- Holds the gears of a blind drive at their centres and passes the chain's load to the housing.
- Datum: output axis (x right, z up); depth y back from the lid joint.
- Output gear radius 12.04; bush 10.08 x 6 at y 14.9 to 20.9, carrying 400 N.
- Pins 3 x 24, rear ends at y 20.7: at (-3.5, -15.7) for a gear of radius 11.82, at (-7.45, -30.5) for one of 9.
- Upright worm at x 4.3, y 12.9; its 8 x 4 bearing at z -25.2 to -21.2 thrusts 35 N either way. Worm and motor arrive from the front as one unit.
- Motor plate: 1.6 thick wings, z -41.5 to -39.9, x -12.2 to 16.8; its body, x -6.4 to 15, reaches down to z -43.5 and back through the case's floor to y 19.9.
- Housing: 38 wide; rear floor at y 22.7 to 24.7 with a 13.8 hole on the axis and 2.6 screws at (±13.7, -26.8). A 10.4 wheel hub enters to y 22.2.
- Greased; 50,000 a year.

Everything here hangs on the centres, so one mould core forms the gear rooms, bush seat, pin seats and bearing pocket together. The material is PA6-GF30, stiff and light, with walls of 1.6 mm and a floor of 1.8 mm. The rooms follow the gears closely, which keeps the grease on the teeth and leaves the case 37.2 mm wide.

The chain's load should not travel through screws. The bush therefore sits in a boss of 13.7 mm that pilots in the housing's hole, with a recess behind for the wheel's hub. Ribs on the back tie that boss to pins and screw columns.

Since motor and worm come as one unit, they must drop in from the front. The bearing's pocket is a U, open that way, with two 0.8 mm ledges that hold the outer ring up and down. Grooves 1.96 mm high take the motor plate. The pins press into 2.97 mm holes.

The model, in build123d:

```python
"""Gear case.

x is right, y back and z up, as in the brief, but the origin is elsewhere: the output axis is at x 0, z 144.6, and the lid joint at y 10.3.
"""

import math
from build123d import *

HEIGHT = 162
WALL, THIN_WALL, DRAFT, RIB_DRAFT = 2, 1.8, 0.75, 0.6
AXLE = (0, HEIGHT - 17.4)
BAY_FLOOR = 35
BAY_FRONT = BAY_FLOOR - WALL
BAY_SCREWS = [(side * 13.7, HEIGHT - 44.2) for side in (-1, 1)]
WHEEL_BACK = 44
WHEEL_NOSE = 10.4
WHEEL_LENGTH = 11.5
PILOT = 2.1
CLEARANCE = 2.9
LID_SCREWS = [(-15.1, 139.5), (15.1, 139.5), (-15.6, 104.2), (15.4, 109.6)]
WORM_MODULE = 0.5
FINE_MODULE = 0.6
COARSE_MODULE = 0.7
WORM_WHEEL_TEETH, FIRST_PINION_TEETH, CLUSTER_TEETH, LAST_PINION_TEETH, OUTPUT_TEETH = 34, 13, 38, 13, 33
WORM_PITCH_DIAMETER = 6.5
MOTOR_X, MOTOR_Y, CLUSTER_X = 4.3, 23.2, -3.5
LAST_CENTRES = COARSE_MODULE * (LAST_PINION_TEETH + OUTPUT_TEETH) / 2
CLUSTER = (CLUSTER_X, AXLE[1] - math.sqrt(LAST_CENTRES**2 - CLUSTER_X**2))
MIDDLE_CENTRES = FINE_MODULE * (FIRST_PINION_TEETH + CLUSTER_TEETH) / 2
WORM_WHEEL_X = MOTOR_X - (WORM_PITCH_DIAMETER + WORM_MODULE * WORM_WHEEL_TEETH) / 2
WORM_WHEEL = (WORM_WHEEL_X, CLUSTER[1] - math.sqrt(MIDDLE_CENTRES**2 - (WORM_WHEEL_X - CLUSTER_X) ** 2))
WORM_WHEEL_WIDTH = 4.6
GEARS_BACK = MOTOR_Y + WORM_WHEEL_WIDTH / 2
END_PLAY = 0.2
WORM_SHOULDER = 5.3
BEARING = 8
BEARING_WIDTH = 4
WORM_TOP = WORM_SHOULDER + BEARING_WIDTH
PIN = 3
PIN_BACK = 31
PIN_GRIP = 0.03
SHAFT = 6
BUSH = 10
BUSH_LENGTH = 6
BUSH_BOSS = 13.6
BUSH_LIP = 1
NOSE_ROOM_FLOOR = WHEEL_BACK - WHEEL_LENGTH - 0.3
REAR_BUSH_BACK = NOSE_ROOM_FLOOR - BUSH_LIP
REAR_BUSH_FRONT = REAR_BUSH_BACK - BUSH_LENGTH
CASE_RIM, CASE_FLOOR, CASE_WALL = 10.3, 27.7, 1.6
CASE_BACK = CASE_FLOOR + THIN_WALL
GEAR_ROOMS, PINION_ROOM = ((AXLE, 12.8), (CLUSTER, 12.4), (WORM_WHEEL, 9.55)), 5.9
CASE_HALF, COLUMN, COLUMN_CORE = GEAR_ROOMS[2][1] + CASE_WALL - WORM_WHEEL_X, 5.8, 3.2
BAY_PILOT_END = 26.5
POCKET_PLAY, POCKET_LEDGE, POCKET_LOWER_WALL, POCKET_FRONT = 0.03, 0.8, 1.3, MOTOR_Y - 3.5  # the worm bearing's pocket
POCKET_BOTTOM, POCKET_TOP = WORM_WHEEL[1] + WORM_SHOULDER - POCKET_PLAY, WORM_WHEEL[1] + WORM_TOP + POCKET_PLAY
WORM_ROOM_TOP = POCKET_TOP + CASE_WALL
WORM_LIFT = 13
MOTOR_FACE = WORM_WHEEL[1] - WORM_LIFT
SPIGOT_HALF = 10.7
SPIGOT_HEIGHT = 2
WING_LEFT = -16.5
WING_RIGHT = 12.5
WING_THICKNESS = 1.6
PLATE_TOP = MOTOR_FACE + SPIGOT_HEIGHT + WING_THICKNESS
CASE_BOTTOM, GROOVE_BOTTOM, GROOVE_TOP = MOTOR_FACE + 0.15, MOTOR_FACE + SPIGOT_HEIGHT - 0.18, PLATE_TOP + 0.18
BACK = (0, 1, 0)


def depth(y):
    """The plane at depth y as seen from the front: a sketch's x is x, its y is z, and it extrudes to the front."""
    return Plane.XZ.offset(-y)


def span(x0, x1, z0, z1, radius=0, mode=Mode.ADD):
    """A rectangle between its edges, in the open sketch."""
    with Locations(((x0 + x1) / 2, (z0 + z1) / 2)):
        if radius:
            RectangleRounded(abs(x1 - x0), abs(z1 - z0), radius, mode=mode)
        else:
            Rectangle(abs(x1 - x0), abs(z1 - z0), mode=mode)


def discs(y, places, diameter):
    """Circles at depth y: bosses, pins and holes."""
    with BuildSketch(depth(y)) as sketch:
        with Locations(*places):
            Circle(diameter / 2)
    return sketch.sketch


def corners(sketch):
    """The vertices at which a sketch's outline has a kink."""
    edges = sketch.wires()[0].order_edges()
    kinks = [a @ 1 for a, b in zip(edges, edges[1:] + edges[:1]) if (a % 1).dot(b % 0) < 0.99]
    return [v for v in sketch.vertices() if any((Vector(v) - k).length < 0.001 for k in kinks)]


def case_shape():
    """The gear case's outline at its rim."""
    with BuildSketch() as sketch:
        for centre, radius in GEAR_ROOMS:
            with Locations(centre):
                Circle(radius + CASE_WALL)
        span(-CASE_HALF, CASE_HALF, CASE_BOTTOM, WORM_WHEEL[1])
        span(0, CASE_HALF, WORM_WHEEL[1], WORM_ROOM_TOP + CASE_WALL)
        with Locations(*LID_SCREWS[:2]):
            Circle(COLUMN / 2)
        fillet(corners(sketch), 1.5)
    return sketch.sketch


def gear_room():
    """What the gear case's core forms: close walls round the gears, and the throat and grooves of the motor plate."""
    deep, column = CASE_FLOOR - CASE_RIM, LID_SCREWS[-1]
    with BuildPart() as room:
        for centre, radius in GEAR_ROOMS:
            extrude(discs(CASE_RIM, [centre], 2 * radius), amount=deep, dir=BACK, taper=DRAFT)
        for left, right, bottom, top in ((WORM_WHEEL_X, CASE_HALF - CASE_WALL, column[1] + COLUMN / 2, WORM_ROOM_TOP),
                                         (MOTOR_X + WING_LEFT + 0.5, column[0] - COLUMN / 2, GROOVE_BOTTOM + 0.5, WORM_WHEEL[1]),
                                         (MOTOR_X + WING_LEFT - 0.2, MOTOR_X + WING_RIGHT + 0.2, GROOVE_BOTTOM, GROOVE_TOP)):
            with BuildSketch(depth(CASE_RIM)):
                span(left, right, bottom, top, 0.3)
            extrude(amount=deep, dir=BACK, taper=RIB_DRAFT)
        with BuildSketch(depth(CASE_RIM)):
            span(MOTOR_X - SPIGOT_HALF - 0.3, MOTOR_X + SPIGOT_HALF + 0.3, MOTOR_FACE - 1, GROOVE_TOP + 0.1, 0.3)
        extrude(amount=CASE_BACK - CASE_RIM, dir=BACK, taper=DRAFT)
    return room.part


def bearing_pocket():
    """A U, open to the front, whose two ledges hold the outer ring of the worm's bearing and take its thrust either way."""
    seat, middle = BEARING / 2 + POCKET_PLAY, (POCKET_BOTTOM + POCKET_TOP) / 2
    with BuildPart() as pocket:
        with BuildSketch(depth(CASE_FLOOR)):
            span(MOTOR_X - seat - CASE_WALL, MOTOR_X + seat + CASE_WALL, middle, WORM_ROOM_TOP + 0.5)
            span(MOTOR_X - 2.4, MOTOR_X + seat + CASE_WALL, POCKET_BOTTOM - POCKET_LOWER_WALL, middle)
            with Locations(CLUSTER):
                Circle(PINION_ROOM, mode=Mode.SUBTRACT)
        extrude(amount=CASE_FLOOR - POCKET_FRONT, taper=RIB_DRAFT)
        for radius, bottom, top in ((seat, POCKET_BOTTOM, POCKET_TOP), (seat - POCKET_LEDGE, WORM_WHEEL[1], POCKET_TOP + 0.4)):
            with BuildSketch(Plane.XY.offset(bottom)):
                with Locations((MOTOR_X, MOTOR_Y)):
                    Circle(radius)
                    Polygon((-radius, 0), (-radius - 0.2, -BEARING / 2), (radius + 0.2, -BEARING / 2), (radius, 0), align=None)
            extrude(amount=top - bottom, mode=Mode.SUBTRACT)
        with BuildSketch(depth(POCKET_FRONT)):  # lead-in
            span(MOTOR_X - seat - 0.2, MOTOR_X + seat + 0.2, POCKET_BOTTOM - 0.4, POCKET_TOP + 0.4)
        extrude(amount=0.8, dir=BACK, taper=30, mode=Mode.SUBTRACT)
    return pocket.part


pins = [CLUSTER, WORM_WHEEL]
with BuildPart() as case:
    extrude(depth(CASE_RIM) * case_shape(), amount=CASE_BACK - CASE_RIM, dir=BACK)
    draft(case.faces() - case.faces().filter_by(Plane.XZ), depth(CASE_RIM), -DRAFT)
    add(gear_room(), mode=Mode.SUBTRACT)
    with BuildSketch(depth(CASE_BACK)):  # ribs from the bearing boss to the pins and the bay screws
        for start, end in ((AXLE, CLUSTER), (CLUSTER, BAY_SCREWS[1]), (CLUSTER, WORM_WHEEL), (WORM_WHEEL, BAY_SCREWS[0])):
            SlotArc(Edge.make_line(start, end), 1.3)
    extrude(amount=2.4, dir=BACK)
    extrude(discs(CASE_BACK, [AXLE], BUSH_BOSS + 0.1), amount=BAY_FLOOR - CASE_BACK, dir=BACK, taper=DRAFT)
    chamfer(case.faces().sort_by(Axis.Y)[-1].edges(), 0.4)
    extrude(discs(CASE_BACK, BAY_SCREWS, COLUMN), amount=BAY_FRONT - CASE_BACK, dir=BACK, taper=DRAFT)
    extrude(discs(CASE_BACK, pins, 2 * PIN), amount=PIN_BACK + 1.3 - CASE_BACK, dir=BACK)
    extrude(discs(CASE_FLOOR, pins, 5.6), amount=CASE_FLOOR - GEARS_BACK - END_PLAY)  # thrust faces
    extrude(discs(CASE_FLOOR, BAY_SCREWS, 4), amount=CASE_FLOOR - BAY_PILOT_END)  # collars round the bay screws' tips
    add(bearing_pocket())
    with BuildSketch(depth(CASE_FLOOR)):  # rib over the motor plate's long wing
        span(MOTOR_X + WING_LEFT - 1, MOTOR_X - SPIGOT_HALF - 0.5, GROOVE_TOP - 0.1, GROOVE_TOP + 1.3)
    extrude(amount=CASE_FLOOR - GEARS_BACK - 0.5)
    extrude(discs(CASE_FLOOR, [AXLE], BUSH_BOSS), amount=CASE_FLOOR - REAR_BUSH_FRONT - 0.1)
    extrude(discs(REAR_BUSH_FRONT, [AXLE], BUSH), amount=BUSH_LENGTH, dir=BACK, mode=Mode.SUBTRACT)
    extrude(discs(REAR_BUSH_FRONT, [AXLE], BUSH + 1), amount=0.55, dir=BACK, taper=45, mode=Mode.SUBTRACT)
    extrude(discs(REAR_BUSH_BACK, [AXLE], SHAFT + 1), amount=BUSH_LIP, dir=BACK, mode=Mode.SUBTRACT)
    extrude(discs(BAY_FLOOR, [AXLE], WHEEL_NOSE + 0.6), amount=BAY_FLOOR - NOSE_ROOM_FLOOR, taper=1, mode=Mode.SUBTRACT)  # room for the wheel's hub
    extrude(discs(PIN_BACK, pins, PIN - PIN_GRIP), amount=PIN_BACK - GEARS_BACK, mode=Mode.SUBTRACT)
    extrude(discs(BAY_FRONT, BAY_SCREWS, PILOT + 0.1), amount=BAY_FRONT - BAY_PILOT_END, taper=RIB_DRAFT, mode=Mode.SUBTRACT)
    extrude(discs(BAY_FRONT, BAY_SCREWS, CLEARANCE), amount=0.4, taper=44, mode=Mode.SUBTRACT)
    extrude(discs(CASE_RIM, LID_SCREWS, PILOT + 0.1), amount=8, dir=BACK, taper=RIB_DRAFT, mode=Mode.SUBTRACT)
    extrude(discs(CASE_RIM, LID_SCREWS, CLEARANCE), amount=0.4, dir=BACK, taper=44, mode=Mode.SUBTRACT)
    extrude(discs(CASE_BACK, LID_SCREWS, COLUMN_CORE), amount=CASE_BACK - CASE_RIM - 9.2, taper=1, mode=Mode.SUBTRACT)

result = case.part
```
